This is the pin on which a 3 kg flash lamp turns and hangs. Let z = 0 be the top of the lamp's collar, which has an M10 thread there, 17 mm deep. A stop pin of 5 mm diameter stands in the collar, 13.5 mm from your axis.

The mating socket is aluminium, with a 16 mm bore 60 mm long, and must sit 2 mm off the collar. An M6 wing screw 14 mm to one side of the socket's middle clamps the stud. A keeper screw with a 4 mm dog, 13 mm to the other side, must hold the lamp in while the wing screw is loose. The lamp turns 30° each way.

Some lamps hang under the socket and others stand on it, which swaps the two screws end for end; one part should do both. Besides its weight, the lamp may be pulled any way with 200 N at its middle, 22 mm off your axis and 130 mm from z = 0. Six a year.

The stud turns in an aluminium socket and is clamped by a steel screw, so I make it of brass C360, which runs on aluminium without seizing and turns cleanly from bar.

The shank is 15.94 mm in diameter and ends 2 mm inside the socket. Two grooves, 6.2 mm wide and 13 mm at the waist, lie 14 mm either side of the socket's middle. Whichever way the lamp is mounted, the wing screw enters one groove and the keeper's dog the other.

A 20 mm flange, 2 mm thick, spaces the socket off the collar and passes the stop pin by 1 mm. Below it an M10 thread, 14 mm long with its relief, enters the collar. A 4 mm cross hole near the tip takes a bar for tightening.

A sideways pull gives 200 N x 130 mm = 26 N m. The 7.8 mm relief alone cannot carry that; the tightened flange must, which needs a pull test.

The model, in build123d:

```python
"""Flash stud."""

from functools import cache
from build123d import *

SOCKET_H = 60
WING_Z = 14
STUD_D = 16
STUD_WAIST = 13
STUD_GROOVE = 6.2
STUD_FLANGE = 2
STUD_THREAD = 14
CUT = Mode.SUBTRACT
STANDING = (Align.CENTER, Align.CENTER, Align.MIN)


def rod(d, a, b, mode=Mode.ADD):
    """A cylinder from a to b."""
    way = Vector(b) - Vector(a)
    with Locations(Plane(a, z_dir=way)):
        Cylinder(d / 2, way.length, align=STANDING, mode=mode)


def hole(d, a, b):
    rod(d, a, b, CUT)


def outline(corners):
    """A polygon; a third number rounds that corner."""
    with BuildSketch() as sketch:
        with BuildLine():
            Polyline(*[c[:2] for c in corners], close=True)
        make_face()
        for c in corners:
            if len(c) > 2:
                fillet(sketch.vertices().sort_by_distance((c[0], c[1], 0))[0], c[2])
    return sketch.sketch


def spun(profile, mode=Mode.ADD):
    """Revolves a half section (radius, z) about Z."""
    revolve(Plane.XZ * outline(profile), Axis.Z, mode=mode)


STUD_R, STUD_TOP, STUD_TOMMY = STUD_D / 2 - 0.03, STUD_FLANGE + SOCKET_H - 2, 4
STUD_GROOVES = [STUD_FLANGE + SOCKET_H / 2 + side * WING_Z for side in (1, -1)]
STUD_OUTSIDE = [(STUD_R - 1, STUD_TOP), (STUD_R, STUD_TOP - 1), *[p for z in STUD_GROOVES for p in ((STUD_R, z + STUD_GROOVE / 2), (STUD_WAIST / 2, z + STUD_GROOVE / 2), (STUD_WAIST / 2, z - STUD_GROOVE / 2), (STUD_R, z - STUD_GROOVE / 2))],
                (STUD_R, STUD_FLANGE), (10, STUD_FLANGE), (10, 0),
                (3.9, 0), (3.9, -3), (5, -3), (5, 1.1 - STUD_THREAD), (3.9, -STUD_THREAD)]


@cache
def make_flash_stud():
    """Tightened by a bar through its tip, with high-strength thread lock."""
    with BuildPart() as part:
        spun([(0, STUD_TOP), *STUD_OUTSIDE, (0, -STUD_THREAD)])
        hole(STUD_TOMMY, (0, -STUD_D, STUD_TOP - 5.5), (0, STUD_D, STUD_TOP - 5.5))
    return part.part


result = make_flash_stud()
```
